In a parts washer's tub, a loose work shelf lies on one of these along the front wall and one along the rear, its underside 139 mm above the floor. The shelf is 460 mm wide between walls 464 mm apart, and its straight edges run from 298 mm left of the tub's centre to 74 mm right of it; for 277 mm either side of the centre the walls are flat at this height and lean 0.7 degrees inward toward the floor, and from there to 300 mm they stand 1.4 mm further back. Up to 20 kg of wet, greasy work may be set down against one wall, so that a single support takes 200 N, in splashing detergent; 40,000 are needed a year.

The support is an angle of 1.2 mm DC01 steel, spot welded to the wall and powder coated with the tub. Both its sides are 22 mm wide. With 2 mm of play at each wall, the centred shelf bears on about 20 mm; pushed against one wall, it still bears on about 18 mm at the other.

At 420 mm long it carries the whole of the shelf's 372 mm straight edge. If the full 200 N bears on the inner edge, 21 mm from the wall side, the bend sees 4,200 N mm over 101 mm³, or 42 MPa. One small, heavy piece loads a shorter length and raises that.

The welded side points down, so nothing stands up beside the work. It leans 0.3 mm over its height to lie flat on the tapering wall, save near the left end, where the wall stands back.

The section is constant and its ends are square, so the same part, turned round, serves both walls. A progressive die bends and parts it.

The model, in CadQuery:

```python
"""Ledge, as it lies on the front wall: x to the right, y into the tub, z up.

The origin is on the wall, level with the shelf's underside, at the ledge's mid-length, 90 mm left of the tub's centre.
"""

from math import atan, cos, radians, sin, tan
import cadquery as cq

STOUT = 1.2
DRAFT = 1.5
TAPER = tan(radians(DRAFT))
# the flat panel pressed into the tub's wall: length, height, corner, level of its foot above the ground, depth at its top
SIDE_PANEL = (580, 112, 35, 652, 1.5)  # the panels are sunk, not raised, so that the tub leaves its punch
LEDGE_L = 420
LEDGE_W = 22

PANEL_SLOPE = SIDE_PANEL[4] / SIDE_PANEL[1]
t = STOUT
length = LEDGE_L
lean = atan(TAPER - PANEL_SLOPE)  # of the upright leg

points = [
    (LEDGE_W, 0),
    (0, 0),
    (LEDGE_W * tan(lean), -LEDGE_W),
    (LEDGE_W * tan(lean) + t * cos(lean), -LEDGE_W + t * sin(lean)),
    (t * cos(lean) / (1 - sin(lean)), -t),  # inside of the bend
    (LEDGE_W, -t),
]

result = (
    cq.Workplane("YZ")
    .polyline(points)
    .close()
    .extrude(length / 2, both=True)
    .edges(cq.selectors.NearestToPointSelector((0, *points[4])))
    .fillet(STOUT)
    .edges(cq.selectors.NearestToPointSelector((0, *points[1])))
    .fillet(STOUT + t)
)
```
